Please design the support for the breaker's operations counter. Coordinates: x to the right from the middle, y back from the truck beam's face, z up from the wheel flanges.

The counter's back is at y 24. It is 34 mm wide, centred on x 0, between z 337 and 363. Its 2 mm flange takes M3 screws from the front at x 0, z 333.5 and 366.5. The nearest fixed wall has its face at x 45, with M4 threads at y 14, z 333 and 345, reached from the left.

Behind the counter its own lever swings at x 20 to 21.5 and comes down to about z 352.7; keep clear of it. Forces are a few newtons, repeated 10,000 times with the shock of the drive. One per breaker, 1,500 a year.

The counter faces forward and the wall faces sideways, so one bend joins them. I cut it from 3 mm DC01 sheet, fold it once and zinc it.

The thickness comes from the M3 screws. They thread straight into the sheet, and 3 mm gives six turns, so there are no loose nuts behind the counter.

The plate behind the counter is 34 mm wide like the counter itself, with a peak above and below for the two screws. At x 17 it stops 3 mm short of the lever. Only the arm to the wall has to cross the lever's plane. It runs low, from z 327 to 351, and so passes under the swing by nearly 2 mm.

The folded leg lies flat on the wall and has two 4.5 mm holes for M4 screws, which leave a little room to align the digits with their window.

CAD program (CadQuery, mm):

```python
"""Counter bracket."""

import cadquery as cq

SIDES = (-1, 1)
CLEAR = {3: 3.4, 4: 4.5, 5: 5.5, 6: 6.6, 8: 9, 10: 11, 12: 13, 16: 17}  # clearance holes
FRAME_T = 4
WALL_C = (45, 45 + FRAME_T)  # both faces of the upright plate
COUNTER_BACK = 24
COUNTER_HALF = 17
COUNTER_Z = (337, 363)
COUNTER_BRACKET_T = 3
COUNTER_SCREWS, COUNTER_FIXINGS = [(0, z + s * 3.5) for s, z in zip(SIDES, COUNTER_Z)], [(14, 333), (14, 345)]

(low, high), half, sheet = COUNTER_Z, COUNTER_HALF, (COUNTER_BACK, COUNTER_BACK + COUNTER_BRACKET_T)
wall = WALL_C[0]
inside = wall - COUNTER_BRACKET_T
bottom, top = low - 10, COUNTER_FIXINGS[1][1] + 6

# The bent sheet; the inside radius is one thickness
angle = (
    cq.Workplane("XY", origin=(0, 0, bottom))
    .polyline([(0, sheet[0]), (inside, sheet[0]), (inside, 8), (wall, 8), (wall, sheet[1]), (0, sheet[1])])
    .close()
    .extrude(top - bottom)
    .edges(">X and >Y")
    .fillet(2 * COUNTER_BRACKET_T)
    .edges(cq.selectors.NearestToPointSelector((inside, sheet[0], (bottom + top) / 2)))
    .fillet(COUNTER_BRACKET_T)
)

plate = (
    cq.Workplane("XZ", origin=(0, sheet[1], 0))
    .polyline([(-half, low), (0, low - 10), (half, low), (half, high), (0, high + 9), (-half, high)])
    .close()
    .extrude(COUNTER_BRACKET_T)
    .edges("|Y and >Z")
    .fillet(5)
)

screws = (
    cq.Workplane("XZ", origin=(0, sheet[1], 0))
    .pushPoints(COUNTER_SCREWS)
    .circle(3 / 2)
    .extrude(COUNTER_BRACKET_T)
)
fixings = (
    cq.Workplane("YZ", origin=(inside, 0, 0))
    .pushPoints(COUNTER_FIXINGS)
    .circle(CLEAR[4] / 2)
    .extrude(COUNTER_BRACKET_T)
)

result = angle.union(plate).cut(screws).cut(fixings)
```
